Spray and wash water must not enter a drone's body where an arm tube passes through its shell. The same piece has to centre a fairing on the tube.

Distances run outward from the body's centre. The tube is 32 mm across. The shell's outer face is at 147 mm at the seam, level with the tube's axis, and leans inward by 3° above and below it. Its wall is 1.6 mm thick. Its 44 mm hole is formed by notches in an upper and a lower shell, which close around the piece. The fairing's wide end starts at 150 mm and is 44 mm inside, 48 mm outside.

The joint doesn't move, apart from vibration. It sees sun and crop chemicals. We build 300 machines a year with six arms each, so 1,800 pieces.

Two rigid shells closing on a tube need a soft ring that takes up their errors. EPDM stands sun, water and water-based sprays, but oils and oil-based crop chemicals swell it, so they must be washed off after work. The round shape is compression moulded with its parting line at the flange.

The bore is 30.4 mm on a 32 mm tube, and the inner body is 45.6 mm in a 44 mm hole. The rubber is therefore 7.6 mm thick in a 6 mm gap, squeezed by about 21%. A 0.5 mm chamfer only breaks the inner edge, which is still 44.6 mm across: the notches close on the body from above and below, so it needs no lead-in.

A flange 54 mm across and 3 mm thick fills the space between shell and fairing at the seam, and covers 5 mm of wall around the hole, including the ends of the seam. Above and below, the wall leans away from the flange, by 1.4 mm at its edge, and there the squeezed body alone keeps water out. Beyond it a 4 mm spigot, 44 mm across and slightly tapered, enters the fairing and centres it.

The model, in OpenSCAD:

```openscad
// Arm seal. Squeezed between the tube and the notches of both shells; it also centres the fairing.
// z points outward along the tube, and z = 0 is the fairing's wide end, 150 mm from the body's centre.

$fn = 96;

LEAD_IN = 0.5;
NOTCH_D = 44;
INNER_D = 32;
SEAL_D = 54;
SEAL_T = 3;
SEAL_IN = 10;
SEAL_OUT = 4;
SEAL_SQUEEZE = 0.8;

bore = INNER_D / 2 - SEAL_SQUEEZE;
seat = NOTCH_D / 2;
grip = seat + SEAL_SQUEEZE;

// The (radius, height) outline of a round piece.
module half_section() {
    polygon([
        [bore, -SEAL_IN],
        [grip - LEAD_IN, -SEAL_IN],
        [grip, LEAD_IN - SEAL_IN],
        [grip, -SEAL_T],
        [SEAL_D / 2, -SEAL_T],
        [SEAL_D / 2, 0],
        [seat, 0],
        [seat - LEAD_IN, SEAL_OUT],
        [bore, SEAL_OUT]
    ]);
}

module seal() {
    rotate_extrude() half_section();
}

seal();
```
